A cabinet door hangs on two concealed hinges, and this part backs the sheet behind one of them. The datum is the hinge's centre. Two M3 screws, 16.5 mm above and below it, come from the front through a 45 x 12 mm hinge ear and a 3 mm steel front plate. The hinge's cup, 12 mm wide and 18 high, passes through and reaches 6 mm behind that plate. The front plate ends 6.5 mm outboard of the centre, and a chamber wall stands 16 mm inboard. A channel 50 mm high runs rearwards along that wall and has to be met squarely. If the open door is knocked with 60 N at 371 mm from its pivots, each hinge is twisted by 11 N m, which tries to pull both screws forwards. The yearly need is 600.

The twist has to leave the hinge through two small screws. They lie 6 mm from the ear's edge, so each is pulled with 11,100 / 6 / 2, about 930 N. A 3 mm plate of S235 gives an M3 thread one diameter of engagement, and the shear there is 930 / (π x 2.5 x 3), about 40 MPa. The plate is laser-cut, tapped and welded behind the front plate.

It is 22.5 mm wide, which fills the space from the front plate's edge to the chamber wall. At 72 mm it is taller than both the ear and the channel, and leaves 11 mm beyond the channel at each end.

A notch 20 mm high lets the cup through with 1 mm above and below. It is open to the outer edge and stops 1 mm past the cup, which leaves a web of 9 mm beside the wall to join the two halves.

CAD program (FreeCAD, mm):

```python
"""Hinge plate. Doubles the front plate behind the lower hinge; its twin lies behind the upper one.

The origin is the cabinet's: the hinge's centre is at x = -180.5, z = 122. z points up and y rearwards; this plate's front face is at y = 6.
"""

import FreeCAD as App
import Part
from FreeCAD import Vector

T, PLATE = 1.2, 3  # thickness of the chamber wall; of the front plate and this plate
X = 190
HINGE_Z = (122, 382)
HINGE_X = -180.5
HINGE_W = 12
HINGE_PITCH = 33
CUP_L = 18
HINGE_SCREWS = [(HINGE_X, z + s * HINGE_PITCH / 2) for z in HINGE_Z for s in (-1, 1)]
MORTISE_PLAY = 1
DOUBLER_L = 72
DRAWER_X = 150
SLIDE_T = 13.3
DARK_X = DRAWER_X + SLIDE_T
DARK_FRONT = 2 * PLATE
MASK_X = X - 3


def cup_notch(z):
    half = CUP_L / 2 + MORTISE_PLAY
    width = X + HINGE_X + HINGE_W / 2 + MORTISE_PLAY
    return Part.makeBox(width, 40, 2 * half, Vector(-X, -20, z - half))


plate = Part.makeBox(
    MASK_X - DARK_X - T, PLATE, DOUBLER_L,
    Vector(-MASK_X, DARK_FRONT, HINGE_Z[0] - DOUBLER_L / 2),
)
corners = [e for e in plate.Edges if abs(e.Length - PLATE) < 1e-6]
plate = plate.makeFillet(1, corners)

screws = [
    Part.makeCylinder(3 / 2, PLATE, Vector(x, DARK_FRONT, z), Vector(0, 1, 0))  # M3
    for x, z in HINGE_SCREWS[:2]
]

result = plate.cut(screws + [cup_notch(HINGE_Z[0])])
Part.show(result)
```
